Design the arm-side half of a plug-in joint on a drone. Datum: the parting face, x outward, y across, z up from the centre.

Inboard, a fixed spigot enters: 31.92 mm wide, 30.92 high, 4.5 mm corner radii, 26 mm long. A 4 mm pin runs vertically through both at x 20, y 11.7. An M4 bolt from above at x 9, y −11.7 draws the joint tight.

Outboard, two fork plates, each 2.5 mm thick, lie at z ±16.5 to ±19 and start at x 29.2. Their M4 screws stand at x 35.5, y ±8.5. Other members of the fork begin beyond x 45; they carry the arm's two tubes, 25 mm wide and 38 high, which run out at 60° to either side of x.

An electrical plug sits behind the spigot. Its flange is 30 mm high, 14.7 wide and 4 thick, with M2 screws at z ±12.5; its wires run on outboard.

Two rotors give 46 N m of bending at the face. People pull the arm off by hand, perhaps in gloves. 75 a year, outdoors.

One milled piece of 6061-T6 takes the spigot at one end and the fork plates at the other. The socket is 32 x 31 mm and 26.3 mm deep, which leaves 0.08 mm of play for the bolt to close and keeps the spigot off the floor. A 0.5 mm chamfer leads it in.

Outside, the body is 39 x 38 mm with 3.5 mm walls. Behind it a tongue, 25 mm wide and 33 high, fits between the fork plates. At its screws the bending is 40 N m; across plates 35.5 mm apart that is 1.1 kN, or 570 N on each M4 screw.

A recess behind the socket holds the plug's flange, and a 20 x 15 mm slot lets the wires through. Both sides stay plain and 3.5 mm thick. Finger grooves along them, 6 mm wide and 1.5 deep, would leave 2 mm of wall and give no grip: they would run along the pull and be open at the outboard end. The arm is pulled off by its two tubes, one in each hand. Socket and tongue are milled from the two ends; the pin's hole is reamed in a jig.

CAD program (CadQuery, mm):

```python
"""Coupling sleeve."""

import cadquery as cq

FORK_R = 450
PITCH = {2: 0.4, 2.5: 0.45, 3: 0.5, 4: 0.7, 5: 0.8}  # ISO metric coarse
CLEAR = {2: 2.4, 2.5: 2.9, 3: 3.4, 4: 4.5}  # ISO 273 medium
LEAD_IN = 0.5
TUBE_W = 25
TUBE_H = 38
JOINT_R = 393  # the face at which a Y arm parts from the frame
SPIGOT_W = 32
SPIGOT_H = 31
SPIGOT_L = 26
SPIGOT_EDGE = 4.5
SLEEVE_W, SLEEVE_L, SLEEVE_BEVEL, SLEEVE_DEPTH = 39, 29, 3.5, SPIGOT_L + 0.3
WAY_W, WAY_H = 15, 20
MATE_PLAY = 0.3
EARS_H, EARS_T, EARS_PITCH = 30, 4, 25  # the electrical plug's flange: height, thickness, distance between its screws
LOCK_Y, LOCK_PIN_X, LOCK_BOLT_X, LOCK_PIN_D = 11.7, 20, 9, 4
FORK_T = 2.5
TONGUE_H, TONGUE_FROM, TONGUE_SCREW = TUBE_H - 2 * FORK_T, 15, (21.5, 8.5)
DOWN = (0, 0, -1)


def corners(wide, long):
    return [(x * wide / 2, y * long / 2) for x in (-1, 1) for y in (-1, 1)]


FORK_X = FORK_R - JOINT_R
# kind, d, at, along, depth; kind: drill, ream, tap (through), blind (tapped)
SLEEVE_HOLES = [
    ("ream", LOCK_PIN_D + 0.1, (LOCK_PIN_X, LOCK_Y, TUBE_H / 2), DOWN, TUBE_H),
    ("drill", CLEAR[4], (LOCK_BOLT_X, -LOCK_Y, TUBE_H / 2), DOWN, 5),
    *(("blind", 2, (SLEEVE_DEPTH + EARS_T, 0, s * EARS_PITCH / 2), (1, 0, 0), 4) for s in (-1, 1)),
    *(("blind", 4, (FORK_X - TONGUE_SCREW[0], y, z), (0, 0, -z), 6.5) for y, z in corners(2 * TONGUE_SCREW[1], TONGUE_H))]


def drill(body, holes):
    """Cuts a table of holes into the body; a blind thread has three pitches of tap drill under it."""
    for kind, d, at, along, depth in holes:
        plane = cq.Plane(origin=at, normal=along)
        body = body.cut(cq.Workplane(plane).circle(d / 2).extrude(depth))
        if kind == "blind":
            body = body.cut(cq.Workplane(plane).circle((d - PITCH[d]) / 2).extrude(depth + 3 * PITCH[d]))
    return body


def across(x):
    return cq.Workplane("YZ", origin=(x, 0, 0))


outside = across(0).rect(SLEEVE_W, TUBE_H).extrude(SLEEVE_L).edges("|X").chamfer(SLEEVE_BEVEL)
tongue = across(SLEEVE_L).rect(TUBE_W, TONGUE_H).extrude(FORK_X - TONGUE_FROM - SLEEVE_L)
spigot = across(0).rect(SPIGOT_W, SPIGOT_H).extrude(SLEEVE_DEPTH).edges("|X").fillet(SPIGOT_EDGE)
mouth = cq.selectors.BoxSelector(
    (-0.1, -SPIGOT_W / 2 - 0.5, -SPIGOT_H / 2 - 0.5),
    (0.1, SPIGOT_W / 2 + 0.5, SPIGOT_H / 2 + 0.5),
    boundingbox=True,
)

sleeve = (
    outside.union(tongue)
    .cut(spigot)
    .edges(mouth)
    .chamfer(LEAD_IN)
    .cut(across(0).slot2D(WAY_H, WAY_W, 90).extrude(FORK_X))
    .cut(across(SLEEVE_DEPTH).slot2D(EARS_H + MATE_PLAY, WAY_W, 90).extrude(EARS_T))
)

result = drill(sleeve, SLEEVE_HOLES)
```
